On a robot's disc gripper, a moving bridge pulls a swinging arm through a link, and spring bands help to carry that arm. This block hangs under the bridge and holds both the link and the bands' drum.

Datum: the bridge's flat underside, z downward, y along the robot's tool axis, 0 at the bridge's middle.

- Bridge: two M5 screws come down at y = ±12.
- Drum: 32 across, 43.4 long, lying along y at z = 37. It turns on a 6 mm pin, 65 long.
- Link: 5.8 thick, its eye 12 across, centred on y = 0, pivot at z = 73. It turns on a shoulder screw, 6 across and 6 long, with an M5 thread that comes from the +y side.

The link pulls or pushes with up to about 380 N. The bands leave the drum downward on its outer side. 2,000 a year, used indoors.

The drum needs a bearing at both ends and the link needs one firm face, so the block is a frame with a lug below it. It is milled from 6061, 20 mm thick, then drilled from two edges.

The window is 44 mm long for the 43.4 mm drum, which leaves 0.3 mm at each end and keeps the bands in line. The drum is wider than the frame, so the bands run off freely. The frame is 66 mm long and takes the whole 65 mm pin.

The lug's face lies 3 mm behind the middle. The link, with 0.2 mm of play on its 6 mm shoulder, then hangs on the bridge's centre line to within 0.1 mm and does not tilt it. The weakest place is the rail under the window, 6 mm deep and 20 wide. Even if its ends were free to tilt, it would see 190 N x 25 mm = 4.8 N m, or 40 MPa.

Between window and bridge there are 15 mm of metal, through which the two M5 threads pass.

The part in FreeCAD (millimetres):

```python
"""Spring block: it carries a spring drum in its window and the link on its lug.

Here x is the brief's y, y points up with the bridge's underside at 150, and z runs through the thickness, 0 in its middle.
"""

import FreeCAD as App
import Part
from FreeCAD import Vector

LINK_TOP = 77
BRIDGE_Z = (150, 162)
DRUM_Z = 113
DRUM_WINDOW = [(-22, 92), (22, 92), (22, 135), (-22, 135)]
BLOCK_SCREWS = (-12, 12)


def prism(points, radius, z0, z1):
    """A polygon extruded from z0 to z1, its upright edges rounded."""
    outline = Part.makePolygon([Vector(x, y, z0) for x, y in points + points[:1]])
    body = Part.Face(outline).extrude(Vector(0, 0, z1 - z0))
    upright = [e for e in body.Edges if e.BoundBox.ZLength > (z1 - z0) / 2]
    return body.makeFillet(radius, upright)


frame = prism([(-33, 86), (-18, 86), (-18, LINK_TOP - 9), (-3, LINK_TOP - 9), (-3, 86), (33, 86), (33, BRIDGE_Z[0]), (-33, BRIDGE_Z[0])], 2.5, -10, 10)
frame = frame.cut(prism(DRUM_WINDOW, 4, -10, 10))
frame = frame.cut(Part.makeCylinder(6 / 2, 66, Vector(-33, DRUM_Z, 0), Vector(1, 0, 0)))
frame = frame.cut(Part.makeCylinder(5 / 2, 15, Vector(-18, LINK_TOP, 0), Vector(1, 0, 0)))
for x in BLOCK_SCREWS:
    frame = frame.cut(Part.makeCylinder(5 / 2, BRIDGE_Z[0] - 135, Vector(x, 135, 0), Vector(0, 1, 0)))

result = frame
Part.show(result)
```
